Five weighed cartridge docks, a tube mixer and a circuit board share one base that lifts out of a sampler as a unit. Coordinates are forward and right from the middle dock's axis. Docks are 26 mm apart sideways; each load cell is screwed down with two M3 at 71 and 78 forward and must be aimable by 0.6 mm sideways. Each needs an M3 downward stop at 42, and at 34 a loose M3 screw that catches it after 0.3 mm upward or sideways. Mixer posts, M3, stand on a 23 mm square about (0, -95); board posts at -8 and 20, 65 to each side. The moulded cover's screws are at 40 and 80, 75.5 to each side; its footprint is a T, 116 x 238 mm over all: 238 wide from -18 to 18 forward, and 160 wide from there to 98. The deck below offers M4 threads at (40, 87) and (80, 87), and recesses for screw heads. Leads leave at (0, 95). Drips occur; 150 yearly.

Almost everything here is a hole in one plane, so the base is a flat 3 mm plate of 6061-T6, laser-cut and tapped, with no set-ups for milling. Three millimetres gives six turns of M3 thread, enough for posts and set screws. Anodising resists the drips.

The outline follows the cover, with one tab beyond its right side. The tab's two M4 holes stay reachable from above, so the whole station comes out with two screws.

The load cells' screws pass through slots 3.4 mm wide and 4.6 mm long, which give the 0.6 mm of aim each way. Under each cell a tapped hole takes the set screw that stops it downward. Beside it, a 3.6 mm hole leaves 0.3 mm round the M3 catching screw, whose head stops the cell upward under the plate. A 12 mm hole takes a grommet for the leads.

The part in CadQuery (millimetres):

```python
"""Rinse base."""

import cadquery as cq

CLEAR = {1.6: 1.8, 2: 2.4, 2.5: 2.9, 3: 3.4, 4: 4.5, 5: 5.5, 6: 6.6}
GROMMET_HOLE = 12


def grid(xs, ys):
    return [(x, y) for x in xs for y in ys]


SHEET = 3
DOCK_PITCH = 26
RINSE_FRONT = 98
RINSE_HALF = 80
TOWER_HALF = 119
TOWER_W = 18
DOCKS = [(k - 2) * DOCK_PITCH for k in range(5)]
CELL_FOOT = grid((71, 78), DOCKS)
RINSE_SCREWS, RINSE_FOOT = grid((40, 80), (-75.5, 75.5)), grid((40, 80), [RINSE_HALF + 7])
CELL_STOPS, CELL_KEEPERS, CELL_PLAY = grid([42], DOCKS), grid([34], DOCKS), 0.3  # at overload a set screw catches each cell downward, and a loose-headed screw upward and sideways
CELL_SHIFT = 0.6  # cross slots let each cell be aimed, with a 1 mm comb between the docks and its keeper centred
RINSE_BOARD_AT, RINSE_BOARD, RINSE_LEAD = (6, 0), (38, 140), (0, 95)
VORTEX = (0, -95)
VORTEX_POSTS = 23


def posts(at, dx, dy):
    return grid((at[0] - dx / 2, at[0] + dx / 2), (at[1] - dy / 2, at[1] + dy / 2))


def rinse_threads():
    """In the rinse station's base: the posts of vortexer and board, and the overload stops."""
    vortexer = posts(VORTEX, VORTEX_POSTS, VORTEX_POSTS)
    board = posts(RINSE_BOARD_AT, RINSE_BOARD[0] - 10, RINSE_BOARD[1] - 10)
    return vortexer + board + CELL_STOPS


def rinse_plan():
    half = [(RINSE_FRONT, RINSE_HALF), (TOWER_W, RINSE_HALF), (TOWER_W, TOWER_HALF), (-TOWER_W, TOWER_HALF)]
    return half + [(x, -y) for x, y in half[::-1]]


inner_corners = cq.selectors.BoxSelector(
    (TOWER_W - 1, -RINSE_HALF - 1, -1), (TOWER_W + 1, RINSE_HALF + 1, SHEET + 1)
)

# the tab that is screwed to the deck
tab = (
    cq.Workplane("XY")
    .box(60, RINSE_HALF + 14, SHEET, centered=(True, False, False))
    .edges("|Z").fillet(5)
    .translate((60, 0, 0))
)

base = (
    cq.Workplane("XY")
    .polyline(rinse_plan()).close()
    .extrude(SHEET)
    .edges(inner_corners).fillet(1)
    .edges("|Z and >X").fillet(2)
    .edges("|Z and (>Y or <Y)").fillet(12)
    .union(tab)
)

base = (
    base.faces(">Z").workplane(origin=(0, 0, 0))
    .pushPoints(RINSE_FOOT).hole(CLEAR[4])
    .pushPoints(RINSE_SCREWS).hole(CLEAR[3])
    .pushPoints(CELL_FOOT).slot2D(3.4 + 2 * CELL_SHIFT, 3.4, 90).cutThruAll()
    .pushPoints(rinse_threads()).hole(3)
    .pushPoints(CELL_KEEPERS).hole(3 + 2 * CELL_PLAY)
    .pushPoints([RINSE_LEAD]).hole(GROMMET_HOLE)
)

result = base
```
